This piece joins a screw-on bottle to the floor of a sprayer's body and passes liquid up and air down. 50,000 a year; water with mild detergent.

Heights from the gasket's top face, on the bottle's axis:
- Gasket below: 32.2 outside, 24.4 inside, 1.5 thick. It should stay on when the bottle is off.
- A loose collar drops on from above and pulls the bottle up. Its inner lip, bore 28.4 and 2.5 thick, bears at 1.6; below that its narrowest bore, at the thread, is 32.5.
- The body's floor runs from 4.5 to 6.7. Its opening is 25.2 round with two flats 19.2 apart, and its halves close from the sides.
- One hose, 3 × 5 mm, pushes on above and one below, both on the axis.
- Umbrella vent valve: 7.6 across, 2 mm stem, for a 1.6 mm wall, fitted from below.

Tightening the bottle puts 2 Nm on the part; a full bottle weighs 4 N.

It has to hold on to the floor, the collar, the gasket, two hoses and a valve, so it is one polypropylene moulding with two slides for the undercuts.

The bottom flange, 32.2 mm across and 1.6 mm thick, carries the collar and backs the gasket. A ring under it, 0.3 mm larger in radius than the gasket's hole, keeps the gasket on.

Above is a waist 25 mm across with flats 19 mm apart, gripped by the two halves of the floor. Under 2 Nm the corners of the flats, 16.2 mm apart, take about 123 N each. The shelf and the rim on either side of the floor are 28 mm across, so the collar still passes over them.

The spigots have 3.3 mm shanks and 3.8 mm barbs for the 3 mm hoses. The valve sits 7 mm off the axis, clear of hose and ring, and two 1 mm holes beside its stem let air through.

The part in FreeCAD (millimetres):

```python
"""Neck adapter."""

import FreeCAD as App
import Part
from FreeCAD import Vector
from math import acos, cos, degrees, radians, sin, tan

WALL = 2.2
PLAY = 0.1
DRAFT = 0.6
NECK_Z = 167.5
PORT_D = 1.8
SPIGOT_L = 8
SHANK_L = 5.5
HOSE_D = 5
HOSE_BORE = 3
FLANGE_Z, FLANGE_T, FLANGE_D, STEM_D, WAIST_D, WAIST_FLATS, CUP_WALL, SHELF_T = 163, 1.6, 32.2, 28, 25, 19, 1.8, 1.3
ADAPTER_DECK, GASKET_T, GASKET_BORE, VENT_Y, VENT_STEM = NECK_Z + WALL + 0.25, 1.5, 24.4, 7, 2
FEED_Z, DIP_Z = ADAPTER_DECK + 3, FLANGE_Z - GASKET_T - 1  # the adapter's spigots stand clear of its rims
UP = Vector(0, 0, 1)


def turned(*points):
    profile = Part.makePolygon([Vector(x, 0, z) for x, z in points + points[:1]])
    return Part.Face(profile).revolve(Vector(0, 0, 0), UP, 360)


def waist(z, grow=0):
    """The adapter's section between its flanges. Its flats key it, and face along the seam so that they don't wedge the shells apart."""
    x, r, lean = WAIST_FLATS / 2 + grow, WAIST_D / 2 + grow, radians(DRAFT)
    turn = lean + acos(x * cos(lean) / r)  # where a flat meets the circle
    cx, cy = r * cos(turn), r * sin(turn)
    right, left = Vector(x, 0, z), Vector(-x, 0, z)
    a, b, c, d = Vector(cx, cy, z), Vector(-cx, cy, z), Vector(-cx, -cy, z), Vector(cx, -cy, z)
    curves = [
        Part.LineSegment(right, a),
        Part.Arc(a, Vector(0, r, z), b),
        Part.LineSegment(b, left),
        Part.LineSegment(left, c),
        Part.Arc(c, Vector(0, -r, z), d),
        Part.LineSegment(d, right),
    ]
    return [curve.toShape() for curve in curves]


def flared(outline, height):
    """A solid that widens upwards from the outline by the draft, with rounded corners."""
    spread = height * tan(radians(DRAFT))
    middle = outline[0].Vertexes[0].Z + height / 2

    def slant(point, normal):
        return Part.makeLine(point, point + normal * spread + UP * height)

    normals = [[edge.tangentAt(p).cross(UP) for p in edge.ParameterRange] for edge in outline]
    sides = []
    for edge, (first, last), (following, _) in zip(outline, normals, normals[1:] + normals[:1]):
        start, end = [edge.valueAt(p) for p in edge.ParameterRange]
        if isinstance(edge.Curve, Part.Line):
            sides.append(slant(start, first).extrude(end - start))
        else:
            sides.append(slant(start, first).revolve(Vector(0, 0, start.z), UP, degrees(first.getAngle(last))))
        sides.append(slant(end, last).revolve(end, UP, degrees(last.getAngle(following))))
    rim = [edge for side in sides for edge in side.Edges if all(v.Z > middle for v in edge.Vertexes)]
    caps = [Part.Face(Part.Wire(edges)) for edges in (outline, rim)]
    return Part.Solid(Part.Shell(sides + caps))


def spigot(z, way=1, bore=HOSE_BORE):
    """The profile of a barbed hose spigot that stands on z."""
    steps = [(0.15, 0), (0.15, SHANK_L), (0.4, SHANK_L), (0.4, SHANK_L + 0.2), (0.1, SPIGOT_L), ((PORT_D - HOSE_BORE) / 2, SPIGOT_L)]
    return [(bore / 2 + dr, z + way * dz) for dr, dz in steps]


def make_neck_adapter():
    """A flanged cup with a spigot each way and the vent's holes. Its origin is under the flange."""
    shelf, deck, feed, dip = (z - FLANGE_Z for z in (NECK_Z - PLAY, ADAPTER_DECK, FEED_Z, DIP_Z))
    seat, root, port = GASKET_BORE / 2 + 0.3, HOSE_D / 2, PORT_D / 2
    body = turned((0, 0), (0, deck + 2), (STEM_D / 2 - 0.1, deck + 2), (STEM_D / 2, FLANGE_T), (FLANGE_D / 2, FLANGE_T), (FLANGE_D / 2, 0),
                  (seat, 0), (seat, -GASKET_T), (seat - 1.2, -GASKET_T), (seat - 1.2, 0))
    for low, high in ((FLANGE_T, shelf - SHELF_T), (shelf, deck)):
        core = Part.Face(Part.Wire(waist(low))).extrude(Vector(0, 0, high - low))
        body = body.cut(Part.makeCylinder(FLANGE_D / 2, high - low, Vector(0, 0, low)).cut(core))
    cup = flared(waist(FLANGE_T, -CUP_WALL), deck + 2 - FLANGE_T)
    spigots = turned((0, dip - SPIGOT_L), *spigot(dip, -1)[::-1], (root - 0.2, dip), (root, FLANGE_T / 2), (root - 0.2, feed), *spigot(feed), (0, feed + SPIGOT_L))
    bore = turned((0, dip - SPIGOT_L), (port + 0.05, dip - SPIGOT_L), (port - 0.1, FLANGE_T), (port + 0.05, feed + SPIGOT_L), (0, feed + SPIGOT_L))
    body = body.cut(cup).fuse(spigots).cut(bore)
    for x, radius in ((0, VENT_STEM / 2), (-2.3, 0.5), (2.3, 0.5)):
        body = body.cut(Part.makeCylinder(radius, FLANGE_T, Vector(x, VENT_Y, 0)))
    return body.removeSplitter()


result = make_neck_adapter()
Part.show(result)
```
